The inner segment of a prosthetic middle finger is a plastic moulding, and plastic alone won't carry its pivots. Design the insert for its two flanks, the same part left and right, 2,000 a year.

Origin on the knuckle axis, X toward the middle joint, Z toward the palm. The middle joint is at X 44. Both joints have a 4 mm steel sleeve that must sit tight in the insert. A 2 mm drive pin normally rests at X 13.1, Z 9.3 and pulls with 340 N, or 600 N in an overload, shared by the two flanks. With the finger open the pull points toward the knuckle, 10 degrees off -X toward the palm; as the finger shuts it turns to 79 degrees off -X. When the finger is pushed shut by hand the pin must run freely through X 17, Z 8.9 to X 20, Z 6.8.

The insert's inner face lies 4.5 mm from the finger's middle plane, and the finger's skin is at about 7 mm. The moulding must not creep along it.

Each flank carries up to 300 N on a 2 mm pin, in a space 2.5 mm deep that also has to hold plastic skin. Hard 301 stainless sheet of 1.2 mm does it: 300 N on 2 x 1.2 mm is 125 MPa of bearing pressure. The part is flat, so it is laser-cut, and only the pivot holes are reamed.

Those are 3.97 mm for a press fit on the 4 mm sleeves, with at least 1.2 mm of steel round them. The pin's slot is an arc through the three given points, 2.12 mm wide so that the pin slides. The pin rests against the slot's end, so normal pull never moves it. A lobe of 3.5 mm radius leaves 2.4 mm of metal behind it.

The back edge is cut away between the pivots, since the load runs from slot to pivots and the moulding forms the finger's back. Two 3 mm holes let plastic flow through and key the plate.

The model, in build123d:

```python
"""Long side plate.

make_side_plate draws it flat, with its origin on the knuckle axis, X toward the middle joint and Y toward the palm (the brief's Z).
The result is that plate placed in the whole hand's frame, on the middle finger bent by 67 degrees at the knuckle.
"""

import math
from bisect import bisect
from itertools import accumulate
from build123d import *

FINGERS = {
    "index": ((95.5, -28.5, -17), -2, -11, "short", "long", -1),
    "middle": ((97, -7.5, -21), 1, -4, "long", "long", 67),
    "ring": ((95, 14, -21), 5, 2, "medium", "medium", 67),
    "little": ((90, 34, -17.5), 8, 8, "short", "short", 67),
}
PROXIMAL = {"short": 36, "medium": 40, "long": 44}
OPEN = -7
REST_BEND = 23  # of the middle joint, with the knuckle straight
ANCHOR = (5.8, -5)  # coupling link's pin in the knuckle block
LINK_PIN = (5.3, 4.2)  # its pin in the distal segment
DRIVE_SLOT = ((13.1, 9.3), (17, 8.9), (20, 6.8))
DRIVE_PIN = DRIVE_SLOT[0]
PIVOT_D = 4
PIN_D = 2
RUN, CLOSE_RUN, PRESS = 0.06, 0.03, 0.02  # play of sliding fits and of the digits' pivots, and a pressed pin's interference
PLATE_BORE = PIVOT_D - 0.03
EAR_R, HEAD_HOLE = 4.1, 5.2
PLATE_IN, PLATE_T = 4.5, 1.2
PLATE_OUT = PLATE_IN + PLATE_T
LINK_T, EYE_R, BEND_RATIO = 2, 2.2, 4  # hard strip is bent round four times its thickness
CRANK_FROM, CRANK_RUN, CRANK_FLAT, CRANK_OFFSET = 10.2, 5.4, 5.9, 2.4
LINK_LIFT = {"short": 0.2, "medium": 0.7, "long": 1.1}  # keeps a link's deep middle off its shell's floor
OVERLOAD_L = 18
TONGUE_GAP = 2.8
TONGUE_HEEL, SHOULDER_Z = (-3.8, -3.8, 0.8), -3.2  # the middle joint's stop against bending backward
SHELL_FLOOR, FLOOR_X = -5.4, 13.5
NUT_Z = 13
TUBE_SCREW_X = -15
NUT_D, NUT_NOSE, NUT_FLAT, NUT_THREAD = 7, 2.5, 2.5, 8
NUT_SIZES = {"finger": (29.9, 3, 2.8), "thumb": (17, 4.8, 3.1)}  # from the cross pin to the tail and to the slot's floor, and the slot's width
SCREW_D = {"finger": 3.5, "thumb": 4}
DOG_D = 2
PLATE_X = -59
MODULE = 0.4
TEETH = 29
CENTRES = MODULE * TEETH
BUTTON_Z = -29.6


def section(x, y0, y1, z0, z1, n, mid, slope, side, warp=Vector):
    """The outline across X at x: y0 to y1 wide at height mid, z0 to z1 high. n: 2 an ellipse, 3 full, 6 nearly square; (above, below) if they differ. Both halves lean in from mid by slope, the draft."""
    y, half, edges = (y0 + y1) / 2, (y1 - y0) / 2, []
    for high, power in zip((z1 - mid, z0 - mid), n if isinstance(n, tuple) else (n, n)):
        lean = min(slope * abs(high), 0.6 * half)
        turns = [k * math.pi / 400 for k in range(401)]
        rise = [abs(math.sin(t)) ** (2 / power) if 0 < k < 400 else 0 for k, t in enumerate(turns)]
        fine = [Vector(x, y + (half - lean * r) * math.copysign(abs(math.cos(t)) ** (2 / power), math.cos(t)), mid + high * r) for t, r in zip(turns, rise)]
        run = [0, *accumulate((b - a).length for a, b in zip(fine, fine[1:]))]
        spots = [(bisect(run, s := run[-1] * k / 12) - 1, s) for k in range(1, 12)]
        points = [fine[0], *(fine[i] + (fine[i + 1] - fine[i]) * ((s - run[i]) / (run[i + 1] - run[i])) for i, s in spots), fine[-1]]
        ways = [Vector(0, -lean, way * high).normalized() * (run[-1] / 12) for way in (1, -1)]
        ways = [(warp(p + way * 0.001) - warp(p)) * 1000 for p, way in zip((points[0], points[-1]), ways)]
        edges.append(Edge.make_spline([warp(p) for p in points], ways, parameters=list(range(13)), scale=False))
    return Wire([edges[side < 0], Edge.make_line(edges[0] @ 1, edges[0] @ 0)] if side else edges)


def rounded(s, depth, how):
    """Rows that close the end s over depth: a "dome", a barrel about "y" or "z" (which narrows at its tip, for draft), or "flat" with an edge of that radius."""
    x, y0, y1, z0, z1, n, mid = s
    y, out = (y0 + y1) / 2, []
    for f in (0.12, 0.2, 0.3, 0.4, 0.5, 0.6, 0.7, 0.8, 0.87, 0.93, 0.97, 0.99, 1):
        fy, fz = {"dome": (f, f), "y": (1, f), "z": (f, 1 - (1 - f) ** 4 * 1.3), "flat": (1, 1)}[how]
        edge = abs(depth) * (1 - f) * (how == "flat")
        out.append((x + depth * (1 - math.sqrt(1 - f * f)), y + (y0 - y) * fy + edge, y + (y1 - y) * fy - edge, mid + (z0 - mid) * fz + edge, mid + (z1 - mid) * fz - edge, n, mid))
    return out


def even(rows):
    """Rows at even steps, on curves that pass through the given ones and never overshoot them: a loft through uneven sections bulges."""
    flat = [(*r[:5], *(r[5] if isinstance(r[5], tuple) else (r[5], r[5])), r[6]) for r in rows]
    steps = [math.hypot(b[0] - a[0], max(abs(v - u) for u, v in zip(a[1:5], b[1:5]))) for a, b in zip(flat, flat[1:])]
    rates = [[(v - u) / h for u, v in zip(a, b)] for a, b, h in zip(flat, flat[1:], steps)]
    slopes = [rates[0], *([2 * p * q / (p + q) if p * q > 0 else 0 for p, q in zip(a, b)] for a, b in zip(rates, rates[1:])), rates[-1]]
    out, count = [], min(max(round(sum(steps) / 15), 20), 40)
    for i in range(count):
        s, k = i * sum(steps) / (count - 1), 0
        while k < len(steps) - 1 and s > steps[k]:
            s, k = s - steps[k], k + 1
        t, h = s / steps[k], steps[k]
        r = [(1 + 2 * t) * (1 - t) ** 2 * a + t * (1 - t) ** 2 * h * p + t * t * (3 - 2 * t) * b + t * t * (t - 1) * h * q for a, b, p, q in zip(flat[k], flat[k + 1], slopes[k], slopes[k + 1])]
        out.append((*r[:5], (r[5], r[6]), r[7]))
    return out


def laid(rows, wall, start, end, past):
    rows = [(*r[:5], r[5] if len(r) > 5 else 2.5, r[6] if len(r) > 6 else (r[3] + r[4]) / 2) for r in rows]
    if wall:
        slope = lambda k, i: (rows[min(k + 1, len(rows) - 1)][i] - rows[max(k - 1, 0)][i]) / (rows[min(k + 1, len(rows) - 1)][0] - rows[max(k - 1, 0)][0])
        rows = [(r[0], *(r[i] + wall * math.hypot(1, slope(k, i)) * (1 if i % 2 else -1) for i in range(1, 5)), *r[5:]) for k, r in enumerate(rows)]
    for way, how in ((1, start), (-1, end)):
        first, rest = (rows[0], rows[1:]) if way > 0 else (rows[-1], rows[-2::-1])
        first = (first[0] + way * (wall if how else -past * bool(wall)), *first[1:])
        rows = ((rounded(first, way * max(how[0] - wall, 1), how[1]) if how else [first]) + rest)[::way]
    return even(rows)


def body(rows, wall=0.0, start=None, end=None, side=0, past=1.0, draft=1.5, at=Plane.XY, warp=Vector):
    """A smooth solid along X through rows (x, y0, y1, z0, z1, n, mid). start, end: (depth, how) closes that end.
    With wall: the room inside. side: 1 or -1 gives only what lies above or below mid."""
    rows = [(*r[:6], r[6] - side * bool(wall)) for r in laid(rows, wall, start, end, past)]
    near = [(rows[max(k - 1, 0)], rows[min(k + 1, len(rows) - 1)]) for k in range(len(rows))]
    steep = [min(math.hypot(1, max(abs(b[1] - a[1]), abs(b[2] - a[2])) / (b[0] - a[0])), 4) for a, b in near]
    return Solid.make_loft([at * section(*r, math.tan(math.radians(draft)) * s, side, warp) for r, s in zip(rows, steep)])


def polar(r, angle):
    return r * math.cos(math.radians(angle)), r * math.sin(math.radians(angle))


def swung(p, angle, about=(0, 0)):
    """The point p of a frame that stands at about, turned by angle."""
    c, s = polar(1, angle)
    return about[0] + c * p[0] - s * p[1], about[1] + s * p[0] + c * p[1]


def heading(a, b):
    return math.degrees(math.atan2(b[1] - a[1], b[0] - a[0]))


def wrapped(circles, grow=0.0):
    """The face inside a band drawn anticlockwise round circles (x, y, r); a negative r is a hollow."""
    circles, runs, edges = [(x, y, r + grow) for x, y, r in circles], [], []
    for a, b in zip(circles, circles[1:] + circles[:1]):
        way = heading(a, b) - 90 + math.degrees(math.asin((a[2] - b[2]) / math.dist(a[:2], b[:2])))
        runs.append((way, swung((a[2], 0), way, a), swung((b[2], 0), way, b)))
    for k, (c, (way, start, end)) in enumerate(zip(circles, runs)):
        before, _, arrival = runs[k - 1]
        turn = (way - before) % 360 if c[2] > 0 else -((before - way) % 360)
        edges += [Edge.make_three_point_arc(arrival, swung((c[2], 0), before + turn / 2, c), start), Edge.make_line(start, end)]
    return Face(Wire(edges))


def outline(corners):
    """The face inside corners (x, y), or (x, y, r) where the corner is rounded."""
    stops, edges = [], []
    for k, (x, y, *r) in enumerate(corners):
        p = Vector(x, y)
        u, v = ((Vector(*corners[i % len(corners)][:2]) - p).normalized() for i in (k - 1, k + 1))
        half = math.radians(u.get_angle(v)) / 2
        reach = r[0] / math.tan(half) if r else 0
        stops.append((p + u * reach, p + v * reach))
        if reach:
            edges.append(Edge.make_three_point_arc(stops[-1][0], p + (u + v).normalized() * (r[0] / math.sin(half) - r[0]), stops[-1][1]))
    face = Face(Wire(edges + [Edge.make_line(stops[k - 1][1], stop[0]) for k, stop in enumerate(stops)]))
    return face if face.normal_at().Z > 0 else -face


def oblong(x0, x1, y0, y1, r=0):
    return outline([(x0, y0, r), (x1, y0, r), (x1, y1, r), (x0, y1, r)])


def disc(x, y, r):
    return Pos(x, y) * Face(Wire.make_circle(r))


def across(face, y0, y1, mode=Mode.ADD):
    """Extrudes a side view (x, z) from y0 to y1."""
    return extrude(Plane.XZ.offset(-y0) * face, abs(y1 - y0), dir=(0, y1 - y0, 0), mode=mode)


def lengthwise(face, x0, x1, mode=Mode.ADD):
    """Extrudes an end view (y, z) from x0 to x1."""
    return extrude(Plane.YZ.offset(x0) * face, abs(x1 - x0), dir=(x1 - x0, 0, 0), mode=mode)


def upright(face, z0, z1, mode=Mode.ADD):
    """Extrudes a plan (x, y) from z0 to z1."""
    return extrude(Plane.XY.offset(z0) * face, abs(z1 - z0), dir=(0, 0, z1 - z0), mode=mode)


def rod(at, way, d, length, d_end=None):
    place = Plane(origin=at, z_dir=way)
    return Solid.make_cylinder(d / 2, length, place) if d_end is None else Solid.make_cone(d / 2, d_end / 2, length, place)


def hole(at, way, d, depth, d_end=None, point=False):
    """A hole from at along way; point ends it in the cone of a twist drill."""
    add(rod(at, way, d, depth, d_end), mode=Mode.SUBTRACT)
    if point:
        add(rod(Vector(at) + Vector(way).normalized() * depth, way, d, 0.3 * d, 0), mode=Mode.SUBTRACT)


def cross_hole(p, d):
    hole((p[0], -20, p[1]), (0, 1, 0), d, 40)


def turned(corners, mode=Mode.ADD):
    """Revolves corners (x, diameter) about X."""
    return revolve(outline([(x, d / 2, *r) for x, d, *r in corners]), Axis.X, mode=mode)


def crank_angle(centre, pin, anchor, length, way):
    """The angle of a segment on centre whose pin lies length away from anchor."""
    r, d = math.hypot(*pin), math.dist(centre, anchor)
    return (heading(centre, anchor) + way * math.degrees(math.acos((r * r + d * d - length * length) / (2 * r * d))) - heading((0, 0), pin) + 90) % 360 - 90


def link_length(size):
    return math.dist(ANCHOR, swung(LINK_PIN, REST_BEND, (PROXIMAL[size], 0)))


def finger_pose(size, flexion):
    """Middle joint, angle of the distal segment, drive pin and the nut's cross pin."""
    joint, pin = polar(PROXIMAL[size], flexion), swung(DRIVE_PIN, flexion)
    nut = (pin[0] - math.sqrt(OVERLOAD_L ** 2 - (pin[1] - NUT_Z) ** 2), NUT_Z)
    return joint, crank_angle(joint, LINK_PIN, ANCHOR, link_length(size), -1), pin, nut


def side_place(p=(0, 0), angle=0, y=0):
    """A frame at p of the side view, turned from X toward Z."""
    return Pos(p[0], y, p[1]) * Rot(0, -angle, 0)


ROOTS = {name: Pos(at) * Rot(0, 0, fan) * Rot(roll, 0, 0) for name, (at, fan, roll, *_) in FINGERS.items()}
DRIVES = {name: Pos((ROOTS[name] * Pos(0, 0, NUT_Z)).position) * Rot(0, 0, fan) for name, (_, fan, *_) in FINGERS.items()}
HAND = Pos(0, 0, 0.8 - BUTTON_Z) * Rot(0, 0, 180)


def proximal_outline(length):
    """The side view that shell and side plate share, with the lobe for the drive pin."""
    return wrapped([(length, 0, EAR_R), (length - 1.5, 14.2, -10), (15.5, 1, 11.6), (*DRIVE_PIN, 3.5), (6.8, 6.8, -2.6), (0, 0, EAR_R), (11, -3, 5), (length - 9, -3, 4.4)])


def drive_slot(width):
    with BuildSketch() as slot:
        SlotArc(Edge.make_three_point_arc(*DRIVE_SLOT), width)
    return slot.face()


def plate_outline(length):
    """With two holes that key the shell's plastic."""
    return (proximal_outline(length) - oblong(1, length - 1, -20, -1.7, 3) - disc(11, 2.5, 1.5) - disc(length - 12, 2, 1.5)).face()


def make_side_plate(size):
    length = PROXIMAL[size]
    with BuildPart() as plate:
        upright(plate_outline(length), 0, PLATE_T)
        upright(drive_slot(PIN_D + 0.12), 0, PLATE_T, Mode.SUBTRACT)
        with Locations((0, 0), (length, 0)):
            Hole(PLATE_BORE / 2)
    return plate.part


def shell_channel(size):
    """The room between a proximal shell's walls: open right through at both joints, floored at the back and open to the palm between them."""
    length, heel = PROXIMAL[size], swung(TONGUE_HEEL, finger_pose(size, OPEN)[1] - OPEN - 1)[0]
    with BuildPart() as channel:
        lengthwise(outline([(-PLATE_IN, 30), (-PLATE_IN, -2), (-4, SHELL_FLOOR, 1.4), (4, SHELL_FLOOR, 1.4), (PLATE_IN, -2), (PLATE_IN, 30)]), -8, length + 8)
        upright(oblong(-12, FLOOR_X, -PLATE_IN, PLATE_IN, 2.5), -12, 30)
        upright(oblong(length - 7.4, length + 12, -PLATE_IN, PLATE_IN, 1), -12, 30)
        for side in (-1, 1):  # shoulders that the tongues' heels meet one degree past the open pose
            across(oblong(length - 9, length + heel - TONGUE_HEEL[2], -12, SHOULDER_Z), side * (TONGUE_GAP + 0.1), side * PLATE_IN, Mode.SUBTRACT)
    return channel.part


def make_proximal_shell(size):
    length = PROXIMAL[size]
    rows = [(x, -w, w, z, 22, (6, 3), 0) for x, w, z in ((-6, 7.8, -7.4), (5, 7.9, -7.2), (length / 2, 7.2, -6.9), (length - 11, 7.1, -6.7), (length - 3, 7.6, -6.8), (length + 6, 7.6, -6.8))]
    with BuildPart() as shell:
        add(body(rows, draft=0.5))
        across(proximal_outline(length), -10, 10, Mode.INTERSECT)
        add(shell_channel(size), mode=Mode.SUBTRACT)
        for side in (-1, 1):
            across(plate_outline(length), side * PLATE_IN, side * PLATE_OUT, Mode.SUBTRACT)
        across(drive_slot(PIN_D + 0.6), -10, 10, Mode.SUBTRACT)
        for x in (0, length):
            cross_hole((x, 0), HEAD_HOLE)
    return shell.part


def link_profile(size):
    """The coupling link's side view: deep where it is cranked, hollowed under the overload link's head when the finger folds, and hooked over the spring at the middle joint."""
    length, lift = link_length(size), LINK_LIFT[size]
    return wrapped([(0, 0, EYE_R), (8.5, lift - 12.2, -10), (17, lift + 6.55, 10), (length - 14, lift + 2.3, 6), (length - 5.6, -3.75 - lift / 4, -4.2), (length, 0, EYE_R),
                    (length - 3.4, 0.9, 4.4), (length - 10.4, lift + 8, -5), (17, lift - 6.2, 10), (4, 12.1, -10)])


CRANK_LINE = list(zip(accumulate((CRANK_FROM, CRANK_RUN, CRANK_FLAT, CRANK_RUN)), (0, CRANK_OFFSET, CRANK_OFFSET, 0)))


def crank_bends():
    """Each bend's corner, the way that leads into it, and how far it turns."""
    line = [(0, 0), *CRANK_LINE, (100, 0)]
    return [(b, heading(a, b), heading(b, c) - heading(a, b)) for a, b, c in zip(line, line[1:], line[2:])]


def make_coupling_link(size):
    """When the overload link's pins shear it carries 1000 N and 590 MPa at 67 degrees, and 1450 N and 850 MPa fully shut; it yields at 965 MPa."""
    def flank(s):
        bends = [(*swung((0, s * LINK_T / 2 / math.cos(math.radians(turn / 2))), way + turn / 2, at), LINK_T * (BEND_RATIO + (s * turn < 0))) for at, way, turn in crank_bends()]
        return [(-10, s * LINK_T / 2), *bends, (100, s * LINK_T / 2)]

    with BuildPart() as link:
        upright(link_profile(size), -8, 8)
        across(outline(flank(-1) + flank(1)[::-1]), -12, 12, Mode.INTERSECT)
        with Locations((0, 0), (link_length(size), 0)):
            Hole((PIN_D + CLOSE_RUN) / 2)
    return link.part


def nut_step():
    """Where the flat on a finger's nut ends. This step meets the dog of the tube's set screw when the finger is open."""
    return TUBE_SCREW_X - DOG_D / 2 - finger_pose("short", OPEN)[3][0]


def make_spindle_nut(kind):
    tail, slot, width = NUT_SIZES[kind]
    d = NUT_D - RUN
    with BuildPart() as nut:
        turned([(-tail, 0), (-tail, d - 0.6), (0.3 - tail, d), (NUT_NOSE - 0.4, d), (NUT_NOSE, d - 0.8), (NUT_NOSE, 0)])
        hole((NUT_NOSE, 0, 0), (-1, 0, 0), SCREW_D[kind] + 0.2, NUT_NOSE + tail - NUT_THREAD, point=True)
        hole((-tail, 0, 0), (1, 0, 0), SCREW_D[kind], NUT_THREAD)
        across(oblong(-slot, 5, -5, 5), -width / 2, width / 2, Mode.SUBTRACT)
        cross_hole((0, 0), PIN_D - PRESS)
        if kind == "finger":
            across(oblong(nut_step(), 5, -5, -NUT_FLAT), -5, 5, Mode.SUBTRACT)
    return nut.part


def make_round(*corners):
    """A bought part that is round about Z, from corners (z, diameter)."""
    with BuildPart() as part:
        revolve(Plane.XZ * outline([(0, corners[0][0]), *((d / 2, z) for z, d in corners), (0, corners[-1][0])]), Axis.Z)
    return part.part


def make_pin(length, d=PIN_D):
    return make_round((0, 0.8 * d), (0.1 * d, d), (length - 0.1 * d, d), (length, 0.8 * d))


class Finger:
    """The frames of one finger as drawn."""

    def __init__(self, number, name):
        self.n, self.name = number, name
        *_, self.size, self.tip, self.flexion = FINGERS[name]
        joint, angle, pin, nut = finger_pose(self.size, self.flexion)
        self.bend, self.nut_x = angle - self.flexion, nut[0]
        self.root, self.drive = HAND * ROOTS[name], HAND * DRIVES[name]
        self.proximal = self.root * side_place(angle=self.flexion)
        self.distal = self.root * side_place(joint, angle)
        self.link = self.root * side_place(ANCHOR, heading(ANCHOR, swung(LINK_PIN, angle, joint)))
        self.overload = self.root * side_place(nut, heading(nut, pin))
        self.nut = self.root * side_place(nut)
        self.tube, self.motor = self.root * Pos(0, 0, NUT_Z), self.drive * Pos(PLATE_X, 0, CENTRES)
        self.lead_side = -1 if number < 3 else 1

    def one(self, *pieces):
        return [f"{piece}-{self.n}" for piece in pieces]

    def each(self, piece, count):
        return [f"{piece}-{(self.n - 1) * count + k + 1}" for k in range(count)]

    def sized(self, piece):
        """The copy of a piece that comes in three lengths."""
        column = 4 if "distal" in piece else 3
        sizes = [row[column] for row in FINGERS.values()][:self.n]
        return f"{sizes[-1].capitalize()} {piece}-{sizes.count(sizes[-1])}"

    @property
    def spring(self):
        return "Index spring-1" if self.n == 1 else f"Return spring-{self.n - 1}"

    @property
    def foot_screws(self):
        return [f"{'Short' if self.n in (2, 3) else 'Long'} foot screw-{k + 2 * (self.n > 2)}" for k in (1, 2)]


fingers = [Finger(k + 1, name) for k, name in enumerate(FINGERS)]
FLAT = Rot(90, 0, 0)  # lays a piece drawn in plan into the side view
shells, plates, links = ({size: make(size) for size in PROXIMAL} for make in (make_proximal_shell, make_side_plate, make_coupling_link))
nut = make_spindle_nut("finger")
pin = make_pin(8)


def proximals(size, piece, *places):
    return [f.proximal * place * piece[size] for f in fingers if f.size == size for place in places]


plate_places = Pos(0, PLATE_OUT, 0) * FLAT, Pos(0, -PLATE_IN, 0) * FLAT

result = [*proximals('long', plates, *plate_places)][0]
```
